Two folding links join the halves of a parking robot. At each half, their inner ends need a fixed, visible mount in the middle of the end wall.

Datum: the wall's outer face, on the robot's centreline. The wall is 8 mm steel with M8 threads 24 mm above and below the datum. A weld bead up to 7 mm high runs along its foot, where the floor plate's top lies 42 mm below the datum.

Each link ends in a steel lug with a flat base, 50 mm wide and 44 mm high. The bases belong at x = ±50, 47 mm out from the wall, and each has four M5 screws, ±18 mm across and ±16 mm up. The link's pin is 48 mm further out.

Each lug can pull 1.1 kN away from the wall and 5.2 kN outward, left against right. Cable glands begin 100 mm to either side. Damp, salty air. 100 a year.

The lugs' bases set the thickness at 47 mm. The outward pulls of left and right cancel if one solid piece carries both lugs, so I use a single block, 160 × 80 mm, instead of two mounts. Only the straight pull reaches the wall: 2.2 kN on two M8 screws, 1.1 kN each.

Steel of this size would weigh 4.7 kg. Aluminium weighs about a third of that, and it is milled and anodised black, since it is in plain view and in salty air.

The M8 heads sit in counterbores 30 mm deep, which leaves 17 mm under them, so short screws do. The M5 threads are 12 mm deep, more than twice their diameter, because aluminium threads strip sooner.

The lower back edge would foul the weld bead. I cut a 7 × 7 mm rebate there, and the same along the top edge, so the block fits either way up.

The part in CadQuery (millimetres):

```python
"""Anchor block, lying on its back: the origin is the datum on the wall, y runs up the wall and z points away from it."""

import cadquery as cq

HEAVY_RIB_T = 8
WELD_LAND = 7
END_RIB_Y = 942
GLAND = 25
INNER_PIN_X = 50
LINK_FACE = END_RIB_Y + HEAVY_RIB_T
RAIL_PLATE = (240, 84, 17)
CARRIAGE, CARRIAGE_SCREWS = (77, 44, 30), [(x, z) for x in (-18, 18) for z in (-16, 16)]
LUG_Y0 = LINK_FACE + RAIL_PLATE[2] + CARRIAGE[2]
ANCHOR, ANCHOR_SCREWS = (160, 80), (-24, 24)
WELD_REBATE = WELD_LAND  # in the upper and lower back edges, clear of the weld along the wall's foot
CLEARANCE = {3: 3.4, 4: 4.5, 5: 5.5, 6: 6.6, 8: 9, 10: 11}
PITCH = {3: 0.5, 4: 0.7, 5: 0.8, 6: 1, 8: 1.25, 10: 1.5, 12: 1.75, 16: 2, GLAND: 1.5}
COUNTERBORE = {4: 8, 5: 10, 6: 11, 8: 14.5, 10: 17.5}


def tapped(body, points, d, depth):
    """A blind thread, drilled three pitches deeper."""
    core = round(d - PITCH[d] + 0.01, 1)
    return body.faces(">Z").workplane().pushPoints(points).cboreHole(core, d, depth, depth + 3 * PITCH[d])


def counterbored(body, points, d, head):
    return body.faces(">Z").workplane().pushPoints(points).cboreHole(CLEARANCE[d], COUNTERBORE[d], head)


ANCHOR_T = LUG_Y0 - LINK_FACE


def make_anchor_block():
    rebates = cq.Workplane("XY").rarray(1, ANCHOR[1], 1, 2).box(ANCHOR[0], 2 * WELD_REBATE, 2 * WELD_REBATE)
    block = cq.Workplane("XY").box(*ANCHOR, ANCHOR_T, centered=(True, True, False)).cut(rebates)
    block = counterbored(block, [(0, z) for z in ANCHOR_SCREWS], 8, ANCHOR_T - RAIL_PLATE[2])
    return tapped(block, [(s * INNER_PIN_X + x, z) for s in (-1, 1) for x, z in CARRIAGE_SCREWS], 5, 12)


result = make_anchor_block()
```
